A servo motor and a hose pump for glaze sit back to back on the roof bridge of a spraying machine, and one bracket carries both. The bridge's top flange is 4 mm thick and reaches 60 mm back from its front face; screws can come up through it 22 and 44 mm from that face. The common axis runs sideways, 140 mm above the flange and 188 mm behind the front face, clear of a cable carrier. Motor and pump each have a 60 mm square flange 8 mm thick, a 50 mm pilot 3 mm high and four M5 screws 16 mm long on a 70 mm circle. The motor's shaft is 30 mm long, and the pump's hollow shaft reaches 14 mm back to meet it. Together they weigh 2.5 kg; peak torque is 3.8 N m. Twenty a year.

Motor and pump share an axis, so one flat plate between them holds both, and a single 50.4 mm bore takes both pilots. Its thickness follows from the screws. Each 16 mm screw passes an 8 mm flange and enters the same tapped hole by 8 mm, one from each side. A 20 mm plate leaves 4 mm between their tips, and the motor's shaft still reaches 24 mm into the pump's.

The plate stands on edge on the bridge. Two M6 threads, 14 mm deep, run up into that edge, with 7 mm of metal on each side of them.

From the 56 mm foot, an arm slopes up and back to an 80 mm square end, which leaves 10 mm round the flanges. Weight and torque come to about 8 N m, under 1 MPa in an arm at least 54 mm deep.

The outline is laser cut from 6061 plate, drilled and tapped in a jig, and anodised.

CAD program (FreeCAD, mm):

```python
"""Pump bracket, drawn where it stands in the machine: x runs from motor to pump, y to the back and z up.

The bridge's front face is at y = 92, the top of its flange at z = 1720, and the plate's motor side at x = 235.
"""

import math
import FreeCAD as App
import Part
from FreeCAD import Vector

RIGHT, UP = Vector(1, 0, 0), Vector(0, 0, 1)
PITCH = {3: 0.5, 4: 0.7, 5: 0.8, 6: 1, 8: 1.25, 10: 1.5, 12: 1.75, 22: 1.5}
TAP_DRILL = {3: 2.5, 4: 3.3, 5: 4.2, 6: 5, 8: 6.8, 10: 8.5, 12: 10.2, 22: 20.5}
TUBE = 80
ROOF_Z = 1540
ROOF_TOP = ROOF_Z + TUBE
CARRIAGE_TOP = 80
PLATE_T = 12
SERVO_W = 60
SERVO_PCD = 70
SERVO_PILOT = 50
COLUMN_Y = -92
SADDLE_Y = COLUMN_Y + CARRIAGE_TOP + PLATE_T
BRIDGE_Y = SADDLE_Y + PLATE_T + CARRIAGE_TOP
BRIDGE_H = 100
BRIDGE_W = 60
BRIDGE_WALL = 4
BRIDGE_TOP = ROOF_TOP + BRIDGE_H
X_CHAIN_Y = BRIDGE_Y + BRIDGE_W / 2 + 3
PUMP_X = 235
PUMP_Y = 280
PUMP_Z = 1860
PUMP_PLATE_T = 20


def both(pitch, middle=0):
    return (middle - pitch / 2, middle + pitch / 2)


def bolt_circle(d, count, centre):
    turns = [math.radians(360 * (k + 0.5) / count) for k in range(count)]
    return [centre + Vector(0, d / 2 * math.cos(a), d / 2 * math.sin(a)) for a in turns]


PUMP_FEET = [Vector(PUMP_X + PUMP_PLATE_T / 2, y, BRIDGE_TOP) for y in both(22, X_CHAIN_Y)]


def bore(shape, d, points, way, depth):
    for p in points:
        shape = shape.cut(Part.makeCylinder(d / 2, depth, p, way))
    return shape


def blind_tap(shape, d, points, way, depth):
    core, drilled = TAP_DRILL[d], depth + 2 * PITCH[d]
    shape = bore(shape, d, points, way, depth)
    for p in points:
        drill = Part.makeCylinder(core / 2, drilled, p, way)
        tip = Part.makeCone(core / 2, 0, 0.3 * core, p + way * drilled, way)
        shape = shape.cut(drill.fuse(tip))
    return shape


def prism(x, corners, depth, radius):
    points = [Vector(x, y, z) for y, z in corners]
    solid = Part.Face(Part.makePolygon(points + points[:1])).extrude(RIGHT * depth)
    # the edges that run through the plate's thickness
    corner_edges = [e for e in solid.Edges if e.BoundBox.XLength > depth / 2]
    return solid.makeFillet(radius, corner_edges)


near, far, half = BRIDGE_Y + BRIDGE_WALL, BRIDGE_Y + BRIDGE_W, SERVO_W / 2 + 10
pump_centre = Vector(PUMP_X, PUMP_Y, PUMP_Z)

bracket = prism(PUMP_X, [
    (near, BRIDGE_TOP),
    (far, BRIDGE_TOP),
    (PUMP_Y + half, PUMP_Z - half),
    (PUMP_Y + half, PUMP_Z + half),
    (PUMP_Y - half, PUMP_Z + half),
    (PUMP_Y - half, PUMP_Z - 20),
    (near, BRIDGE_TOP + 30),
], PUMP_PLATE_T, 4)
bracket = bore(bracket, SERVO_PILOT + 0.4, [pump_centre], RIGHT, PUMP_PLATE_T)
bracket = bore(bracket, 5, bolt_circle(SERVO_PCD, 4, pump_centre), RIGHT, PUMP_PLATE_T)
bracket = blind_tap(bracket, 6, PUMP_FEET, UP, 14)

result = bracket.removeSplitter()
Part.show(result)
```
